This is the insulating body of a shielded RJ45 jack, 240,000 a year. Origin: middle, front face, board top; mm.

The plug (IEC 60603-7-51) is 11.68 × 6.6, centred at z 7.5, latch upward, in a keyway 6.35 then 4.1 wide. Its nose reaches 8.23 past the latch's catch. A latched plug must hold 50 N.

Eight springs, 0.5 wide at 1.02 pitch but up to 1.7 wide under the plug's floor, rise through it from a carrier seated below (10 × 3.2 × 1, centred at y 4.2). Their tips end at y 12.9, at z 6.1 and 6.4 alternately (6.1 at x +3.57), and must stay apart.

A 0.2 foil shield wraps the outside. Its fingers lie beside the plug at z 7.4, 2.6 wide and 5.8 long; its tabs, 2.4 wide, fold under at y 10 (left) and 12.2 (right).

Jacks stand 16.6 apart under a lip at z 15.8. A sill in front reaches z 1.5 and y 1.4. The board offers 2.5 holes at x ±6.3, y 4.

Fine teeth and a steady latch call for a stiff plastic that moulds thin, so I choose flame-retardant PBT with 30% glass. The body is 15.8 × 15.7 × 15, cut back 1.8 under z 2.2 to clear the sill.

A slide from the front forms the plug cavity, which ends at y 11.8. The latch shoulders end at y 3.4, leaving 8.4 for the plug's 8.23. Their rear faces are formed through a channel open at the top, so they need no second slide. At 50 N each shoulder shears over about 3.4 × 2.5 mm, 3 MPa.

From below come the carrier's seat, the springs' well and a comb with 0.62 slots, 0.06 wider than a spring on each side, with flared entries. Pockets in the top and underside keep most walls near 1.1 mm. The plug's floor thins to 0.8 over the springs and 0.6 at its rear edge.

Two 2.35 pegs take the pull into the board: 50 / 8.7 = 6 MPa.

The part in FreeCAD (millimetres):

```python
"""Jack housing."""

import FreeCAD as App
import Part
from FreeCAD import Vector
from math import radians, tan

DRAFT, POCKET_R = 0.5, 0.3
JACK_W, JACK_H = 15.8, 15  # the shield stays 0.6 under the lip
CHIN_H, CHIN_L = 2.2, 1.8  # the underside is cut back to clear the window's sill
JACK_L = 15.7
MOUTH_W, MOUTH_Z, PLUG_STOP = 12.08, (4.05, 11), 11.8
KEYWAY = [(6.35, 12.5), (4.1, 14.2)]  # width and top of each step
LATCH_LIP = PLUG_STOP - 8.3  # IEC 60603-7: the plug's body ends 5.89 past its latch's shoulders, and its nose 2.34 further on
JACK_WALL, FLOOR_SKIN = 1.1, 0.8
WELL_W, WELL_Y = 9.2, 6.7
FLOOR_RELIEF = 0.6  # the floor's rear edge is undercut to clear the long contacts
FLOOR_SLOTS, FLOOR_SLOT_Y = (1, 2, 4, 6, 8), 5.2  # over these contacts the well reaches further forward
COMB_Y, COMB_H, COMB_SLOT, COMB_LEAD = 13.2, 0.9, 0.62, (0.8, 0.3)  # width and height of the lead-in
COMB_PLAY = 0.1  # over each tip: the comb only keeps them apart
PEG_D, PEG_L, PEG_X, PEG_Y = 2.35, 2.6, 6.3, 4  # the pegs find their holes before the tails do
CARRIER_W = 10
CARRIER_L = 3.2
CARRIER_H = 1
CARRIER_Y = 4.2
FOIL = 0.2
FINGER_Z = 7.4
FINGER_W = 2.6
FINGER_L = 5.8
LEGS = {-1: (7.5, 12.5), 1: (9.7, 14.7)}
TAB_W = 2.4
TAB_Z = 0.4
TAB_Y = {side: sum(legs) / 2 for side, legs in LEGS.items()}
WIRE_T = 0.4
WIRE_PITCH = 1.02
WIRE_SLOPE = {"Long contact": 28, "Short contact": 25}
WIRE_TIP = 12.9
CONTACTS = {"Long contact": [(3.3, 2.95), (6.4, 2.95)], "Short contact": [(4.7, 4), (8.1, -0.3), (9.75, 4.6)]}  # corners (y, z) from the tail on
JACK_PINS = {n: "Short contact" if n % 2 else "Long contact" for n in range(1, 9)}
PIN_X = {n: (4.5 - n) * WIRE_PITCH for n in JACK_PINS}


def slab(x, y, z):
    """Box between two values on each axis."""
    return Part.makeBox(*[abs(b - a) for a, b in (x, y, z)], Vector(min(x), min(y), min(z)))


def drafted(x, z, length, draft=(DRAFT, DRAFT)):
    """Block along y from y = 0, with these sizes at its start and a draft across x and z."""
    dx, dz = [length * tan(radians(angle)) for angle in draft]
    return Part.makeWedge(
        x[0], 0, z[0], z[0] + dz, x[0] + dx,
        x[1], length, z[1], z[1] - dz, x[1] - dx,
    )


def sink(x, y, mouth, floor):
    """Drafted pocket along z, with these sizes at its mouth."""
    width, length, depth = abs(x[1] - x[0]), y[1] - y[0], abs(floor - mouth)
    u, v = width / 2 - POCKET_R, length / 2 - POCKET_R  # centres of the corners
    blocks = [
        drafted(span(2 * u), span(length), depth, (0, DRAFT)),
        drafted(span(width), span(2 * v), depth, (DRAFT, 0)),
    ]
    parts = [block.rotated(Vector(0, 0, 0), Vector(1, 0, 0), 90) for block in blocks]
    floor_r = POCKET_R - depth * tan(radians(DRAFT))
    for i, (cx, cy) in enumerate([(u, v), (-u, v), (-u, -v), (u, -v)]):
        corner = Part.makeCone(POCKET_R, floor_r, depth, Vector(0, 0, 0), Vector(0, 0, 1), 90)
        corner = corner.rotated(Vector(0, 0, 0), Vector(0, 0, 1), 90 * i)
        parts.append(corner.translated(Vector(cx, cy, 0)))
    pocket = parts[0].multiFuse(parts[1:]).removeSplitter()
    if floor < mouth:
        pocket = pocket.rotated(Vector(0, 0, 0), Vector(1, 0, 0), 180)
    return pocket.translated(Vector(sum(x) / 2, sum(y) / 2, mouth))


def mirrored(corners):
    """Corners reflected in x = 0, in the opposite order."""
    return [(-x, *rest) for x, *rest in corners[::-1]]


def span(width, centre=0):
    return centre - width / 2, centre + width / 2


def plug_cavity():
    """Room for the plug, its latch and the shield's fingers."""
    cavity = drafted(span(MOUTH_W), MOUTH_Z, PLUG_STOP)
    for width, top in KEYWAY:
        cavity = cavity.fuse(drafted(span(width), (FINGER_Z, top), LATCH_LIP))
    fingers = drafted(span(MOUTH_W + 6 * FOIL), span(FINGER_W + 3 * FOIL, FINGER_Z), FINGER_L + 1)
    return cavity.fuse(fingers).removeSplitter()


TIP_Z = {kind: z + (WIRE_TIP - y) * tan(radians(WIRE_SLOPE[kind])) for kind, (*_, (y, z)) in CONTACTS.items()}
COMB_TOP = {kind: z + WIRE_T / 2 + COMB_PLAY for kind, z in TIP_Z.items()}

# drafted on three sides, upright at the front
housing = drafted(span(JACK_W), span(2 * JACK_L), JACK_H).rotated(Vector(0, 0, 0), Vector(1, 0, 0), 90)
housing = housing.cut(slab(span(2 * JACK_W), (-2 * JACK_L, 0), (-JACK_H, 2 * JACK_H)))
housing = housing.makeChamfer(FOIL, [e for e in housing.Edges if e.BoundBox.ZMin > JACK_H - FOIL])
housing = housing.cut(plug_cavity())
housing = housing.cut(slab(span(JACK_W), (0, CHIN_L), (0, CHIN_H)))

# the latch springs up into this channel, behind the keyway's shoulders
rear, under, teeth = JACK_L - JACK_WALL, MOUTH_Z[0] - JACK_WALL, min(COMB_TOP.values()) - COMB_H
housing = housing.cut(sink(span(KEYWAY[0][0] + 2 * POCKET_R), (LATCH_LIP - FOIL / 2, rear), JACK_H, MOUTH_Z[1] - FOIL))
for side in (-1, 1):
    pocket_x = (side * (KEYWAY[0][0] / 2 + POCKET_R + JACK_WALL), side * (JACK_W / 2 - JACK_WALL))
    housing = housing.cut(sink(pocket_x, (JACK_WALL, rear), JACK_H, MOUTH_Z[1] + JACK_WALL))
    housing = housing.cut(slab((side * PEG_X, side * JACK_W), span(TAB_W + 2 * FOIL, TAB_Y[side]), (0, TAB_Z + FOIL)))

# from below: coring, seat for the carrier, well for the springs, comb for their tips
for room in (
    sink(span(JACK_W - 2 * JACK_WALL), (WELL_Y, rear), 0, under),
    sink(span(MOUTH_W), (COMB_Y, rear - FOIL), under, MOUTH_Z[1] - JACK_WALL - FOIL),
    slab(span(CARRIER_W), span(CARRIER_L, CARRIER_Y), (0, CARRIER_H)),
    slab(span(WELL_W), (CHIN_L + JACK_WALL - FOIL, PLUG_STOP), (0, MOUTH_Z[0] - FLOOR_SKIN)),
    slab(span(WELL_W), (WELL_Y - FLOOR_RELIEF, PLUG_STOP), (0, MOUTH_Z[0] - FLOOR_RELIEF)),
    slab(span(WELL_W), (WELL_Y, COMB_Y + FOIL), (0, teeth)),
):
    housing = housing.cut(room)
for n in FLOOR_SLOTS:
    housing = housing.cut(slab(span(COMB_SLOT, PIN_X[n]), (FLOOR_SLOT_Y, WELL_Y), (0, teeth)))
for n, kind in JACK_PINS.items():
    slot = [(COMB_LEAD[0] / 2, teeth), (COMB_SLOT / 2, teeth + COMB_LEAD[1]), (COMB_SLOT / 2, COMB_TOP[kind])]
    corners = [Vector(PIN_X[n] + x, PLUG_STOP, z) for x, z in slot + mirrored(slot)]
    outline = Part.Face(Part.makePolygon(corners + corners[:1]))
    housing = housing.cut(outline.extrude(Vector(0, COMB_Y + FOIL - PLUG_STOP, 0)))

pegs = [Part.makeCylinder(PEG_D / 2, PEG_L, Vector(x, PEG_Y, -PEG_L)) for x in (-PEG_X, PEG_X)]
housing = housing.multiFuse(pegs).removeSplitter()
housing = housing.makeChamfer(0.4, [e for e in housing.Edges if e.BoundBox.ZMax < -PEG_L / 2])

result = housing
Part.show(result)
```
